An energy chain, 27 mm wide and 15 mm high, feeds a carriage that travels 650 mm, and its lower run needs a bed on that carriage. From the bed's rear end, the chain's end bracket sits at 17 mm with two M3 screws 8 mm to either side; one steel cross plate supports the bed from 60 to 68 mm and another at 452 mm. Chain, hose and cable weigh under 1 kg. A crossbar of the press rises to 11 mm below the chain's underside. Fitters open the chain's links from above to change cables. Make 20 a year, for indoor use among mineral fibres.

The chain has to be guided at the sides and left open on top, and the bed must span 384 mm between plates with only 11 mm below the chain. A flat 1.5 mm strip would sag nearly 6 mm under 10 N in mid-span. Folding up both edges makes it over 200 times as stiff, so the tray is a laser-cut S235 strip folded twice on the brake.

It is 34 mm wide and 16 mm high outside. Inside, 31 mm leaves the chain 2 mm on each side. The walls end 0.5 mm below the chain's top, so its links can be opened in place. The floor takes 1.5 of the 11 mm below.

Two M3 threads, 9 and 25 mm from the rear end, hold the chain's bracket. In 1.5 mm sheet they have three turns, enough for a light chain. The tray is welded to both plates.

The part in CadQuery (millimetres):

```python
"""Chain tray. A folded channel along y."""

import cadquery as cq

BOTH = (-1, 1)
WALL = 1.5
FRONT_AT = 540
CHAIN_SCREW = 8
CHAIN_END_AT = 105
TRAY_FROM = 88
TRAY_W = 34
TRAY_H = 16

TRAY_L = FRONT_AT - TRAY_FROM
TRAY_TAPS = [(0, CHAIN_END_AT + s * CHAIN_SCREW - TRAY_FROM) for s in BOTH]

channel = (
    cq.Workplane("XY", origin=(0, 0, WALL))
    .box(TRAY_W - 2 * WALL, TRAY_L, TRAY_H - WALL, centered=(True, False, False))
    .edges("|Y and <Z")
    .fillet(WALL)
)

tray = (
    cq.Workplane("XY")
    .box(TRAY_W, TRAY_L, TRAY_H, centered=(True, False, False))
    .edges("|Y and <Z")
    .fillet(2 * WALL)
    .cut(channel)
    .copyWorkplane(cq.Workplane("XY", origin=(0, 0, WALL)))
    .pushPoints(TRAY_TAPS)
    .hole(3, WALL)
)

result = tray
```
